A steered track unit hangs on a knuckle. The knuckle's lower arm is a flat 25 mm steel plate that stands out level from an upright 20 mm plate, and the vehicle's weight comes down on it at the kingpin. The arm needs props underneath.

- Datum: the corner where the arm's underside meets the upright plate's face.
- Kingpin axis: 180 mm out from the upright plate. The pin is 50 mm in diameter and stands 2 mm out below the arm.
- Two props per knuckle, centred 45 mm to each side of the pin's axis.
- At those places the upright plate reaches at least 140 mm below the arm.
- Load: 31 kN downward at the pin, shared by the two props.
- Mud, stones and washing.
- 16 needed a year.

Each prop takes 15.5 kN at 180 mm, a moment of 2.8 kN·m at the upright plate. The moment falls to nothing at the pin, so the piece is a tapered plate: 120 mm deep at the root and 15 mm at the tip.

It is 12 mm thick. Taken alone, without help from the arm, it is stressed most about 50 mm from the pin, where it is 52 mm deep: 15,500 × 50 / (12 × 52² / 6) = 143 MPa. S355 carries that well. The 120 mm root stays on the upright plate, which reaches at least 140 mm down.

The top edge is 200 mm long and runs 20 mm past the pin's axis, so the load lands over the prop and not beyond its end. At 45 mm from the axis, its inner face clears the pin by 14 mm.

It is a flat laser blank with straight edges for fillet welds and no holes. The cut edges are broken by 0.3 mm for the hands that clean there.

The model, in FreeCAD:

```python
"""Knuckle gusset, in the track unit's frame: x from the track's middle, z up from the ground. The brief's datum lies at x = -180, z = 490.65; the plate runs out from it toward -x, with its thickness centred on y = 0."""

import FreeCAD as App
import Part
from FreeCAD import Vector

BUSH_FLANGE = 4
EDGE_BREAK = 0.3  # on the cut edges that a hand meets
GAUGE = 2000
HUB_Z = 600
KNUCKLE_X = (-180, -160)
KINGPIN_X = 640
AXLE_BOX = 120
AXLE_LUG = 20
EAR = 25
EAR_GAP = AXLE_BOX / 2 + AXLE_LUG + BUSH_FLANGE + 0.35
TIE_Z = HUB_Z - EAR_GAP

KINGPIN = KINGPIN_X - GAUGE / 2  # in the track unit's frame

half = 6
root, tip, under = KNUCKLE_X[0], KINGPIN - 20, TIE_Z - EAR
corners = [(root, under), (tip, under), (tip, under - 15), (root, under - 120)]
outline = Part.makePolygon([Vector(x, -half, z) for x, z in corners + corners[:1]])
plate = Part.Face(outline).extrude(Vector(0, 2 * half, 0))

# The last feature of a sheet that a hand meets: its cut edges are broken.
cut_edges = [e for e in plate.Edges if abs(abs(e.CenterOfMass.y) - half) < 1e-6]
result = plate.makeChamfer(EDGE_BREAK, cut_edges)
Part.show(result)
```
